This piece turns a ball screw's motion into the push of a leg's rod. Put the datum on the rod's pivot: x outboard along the screw, y across, z up.

The 12 mm screw runs along x through the datum. Its nut comes from the outboard side with an M20 × 1 nose, 10 mm long. The rod's fork turns on two 10 mm m6 pins, 30 mm long, one on each side along y. Their outer ends lie 40 mm from the datum, and the fork leaves 44.2 mm between its arms.

Below runs a guide carriage: top face at z = −20, 32 mm wide, with four M3 threads on a 25 mm square, only 4 mm deep.

Travel is ±40 mm. At mid-travel a fixed block's face stands at x = −60 and serves as the inner stop. Expect 2.5 kN along x, 1.4 kN up or down and 30 N·m of yaw. Six a year.

Rod, nut and carriage all meet within 44 mm, so I mill one compact block from 7075-T6.

It reaches 20 mm inboard of the pivot and so meets the fixed block after exactly 40 mm of travel. It is 44 mm wide to fit the fork.

A 14 mm bore clears the screw. The pins go 12 mm deep, and their inner ends stay 3 mm outside that bore. Their hole is reamed to 9.98 mm for a press fit. The nut's thread is 11.5 mm deep and ends 7.5 mm short of the pin hole.

Underneath, a channel 32.2 mm wide and 2 mm deep straddles the carriage, so its lips take the yaw instead of the small screws. The 0.2 mm of play lets the carriage line up with the screw before retaining compound fills it.

From carriage to top is 36.5 mm, so stock 40 mm screws reach 3.5 mm into the carriage. Each holds 350 N.

The model, in build123d:

```python
"""Slider."""

from build123d import *

ROD_Z = 460
PITCH = {3: 0.5, 4: 0.7, 5: 0.8, 6: 1, 8: 1.25, 10: 1.5, 12: 1.75}
CLEAR = {3: 3.4, 4: 4.5, 5: 5.5, 6: 6.6, 10: 10.5, 12: 12.5}
REACH_NUT_THREAD = (20, 1)
PULLEY_HEIGHT = 24
PULLEY_Z = 390
HIP_END = 12
BASE_Z = PULLEY_Z + PULLEY_HEIGHT + HIP_END
PIVOT_PIN = (10, 30)
PIVOT_HOLE = PIVOT_PIN[0] - 0.02  # a stock undersize reamer: 0.01 to 0.035 of press on an m6 pin
SLIDER_BORE = 14
SLIDER, SLIDER_TOP, SLIDER_LIP = (-20, 24, 44), 16.5, 2
GUIDE_GROOVE = 2
CARRIAGE = (58.8, 32, 16)
CARRIAGE_SCREWS = (25, 25)
GUIDE_ROOM = 0.2  # in the carriage's channel: the carriage lines up with the ball screw, and retaining compound fills the rest
GUIDE_Z = BASE_Z - GUIDE_GROOVE
CARRIAGE_Z = GUIDE_Z + CARRIAGE[2]
X, Y, Z = Vector(1, 0, 0), Vector(0, 1, 0), Vector(0, 0, 1)
DOWN = (Align.CENTER, Align.CENTER, Align.MAX)
BOTH = (-1, 1)


def at(x, y, z, way=Z, side=None):
    """A place whose z looks along way, and whose x along side."""
    return Location(Plane((x, y, z), side or (Y if abs(way.X) > 0.9 else X), way))


def grid(length, width, z, way=Z):
    return [at(i * length / 2, j * width / 2, z, way) for i in BOTH for j in BOTH]


def drill(places, d, depth):
    with Locations(*places):
        Cylinder(d / 2, depth, align=DOWN, mode=Mode.SUBTRACT)


def tap(places, d, depth, pitch=None):
    """A blind thread, with its core hole two pitches deeper."""
    pitch = pitch or PITCH[d]
    drill(places, d, depth)
    drill(places, d - pitch, depth + 2 * pitch)


def block(x0, x1, y0, y1, z0, z1, mode=Mode.ADD):
    with Locations(((x0 + x1) / 2, (y0 + y1) / 2, (z0 + z1) / 2)):
        Box(abs(x1 - x0), abs(y1 - y0), abs(z1 - z0), mode=mode)


back, front, width = SLIDER
bottom, channel = CARRIAGE_Z - ROD_Z, (CARRIAGE[1] + GUIDE_ROOM) / 2
with BuildPart() as part:
    block(back, front, -width / 2, width / 2, bottom - SLIDER_LIP, SLIDER_TOP)
    block(back, front, -channel, channel, bottom - SLIDER_LIP, bottom, Mode.SUBTRACT)  # its lips pass the rod's yaw to the carriage
    chamfer(part.edges().filter_by(Axis.X).group_by(Axis.Z)[-1], 4)
    drill([at(front, 0, 0, X)], SLIDER_BORE, front - back)
    tap([at(front, 0, 0, X)], REACH_NUT_THREAD[0], 11.5, REACH_NUT_THREAD[1])
    drill([at(0, width / 2, 0, Y)], PIVOT_HOLE, width)
    drill(grid(*CARRIAGE_SCREWS, SLIDER_TOP), CLEAR[3], SLIDER_TOP - bottom)

result = part.part
```
